The works setting of a hydraulic valve is a slotted M8x1 stem with a lock nut. It needs a cover that discourages casual turning and keeps dirt off.

- Stem: ends 14 mm from the housing face. It can be reset by 0.5 mm inward or 1 mm outward; the cover then goes back on.
- Lock nut: 13 mm across flats, 4 mm high, on the housing face.
- Stop clip: 12 mm in diameter, from 4.5 to 5.2 mm off the face.
- The cover holds on the stem alone, goes on and comes off by hand without tools, and never touches the housing.
- It carries no load and may meet oil.
- 3,000 a year.

A soft push-on cap does this without a second thread, so I mould it in LDPE, which stretches over the stem and springs back. It parts at its mouth, and both walls taper for release.

The bore is 15.3 mm at the mouth and clears the nut's 15.0 mm corners. Inside, a socket with a 1 mm wall grips the last 4 mm of the stem. Its bore is 7.9 mm, and a bead of 7.55 mm drops into the thread, so a straight push fits it and a straight pull frees it.

The roof rests on the stem's end. From there the 14.2 mm length leaves 0.8 mm to the housing, and 0.3 mm when the stem stands at its inward stop. Outside it is 17 mm across, with a rounded top.

CAD program (build123d, mm):

```python
"""Adjuster cap. z = 0 is its mouth, 0.8 mm off the housing face as set; z rises away from the housing."""

from build123d import *

FINE = 1
GUARD_D, GUARD_L, GUARD_R = 17, 14.2, 2.5
GUARD_BORE, GUARD_WALL, GUARD_SOCKET, GUARD_BEAD, GUARD_GRIP = 15.3, 1, 7.9, 7.55, 4  # a bead in its socket catches in the stem's thread


def rounded(corners, plane=Plane.XY):
    """A face through corners (u, v) or (u, v, radius)."""
    with BuildSketch(plane) as sketch:
        Polygon(*[corner[:2] for corner in corners], align=None)
        for u, v, *radius in corners:
            if radius:
                fillet(sketch.vertices().sort_by_distance((u, v, 0))[0], *radius)
    return sketch.sketch


def turned(outside, inside=None):
    """The half section between two outlines."""
    return rounded([*outside, *(inside or [(0, outside[0][1]), (0, outside[-1][1])])[::-1]], Plane.XZ)


def make_turned(outside, inside=None):
    with BuildPart() as piece:
        revolve(turned(outside, inside))
    return piece.part


def guard_hollow():
    roof, socket = GUARD_L - GUARD_WALL, GUARD_SOCKET / 2
    mouth, boss = roof - GUARD_GRIP, socket + GUARD_WALL
    return make_turned([(GUARD_BORE / 2, 0), (GUARD_BORE / 2 - 0.2, roof, GUARD_R - GUARD_WALL), (boss, roof), (boss - 0.15, mouth),
                        (socket, mouth), (GUARD_BEAD / 2, mouth + FINE / 2), (socket, mouth + FINE), (socket, roof)])


with BuildPart() as cap:
    revolve(turned([(GUARD_D / 2, 0), (GUARD_D / 2 - 0.2, GUARD_L, GUARD_R)]))
    add(guard_hollow(), mode=Mode.SUBTRACT)

result = cap.part
```
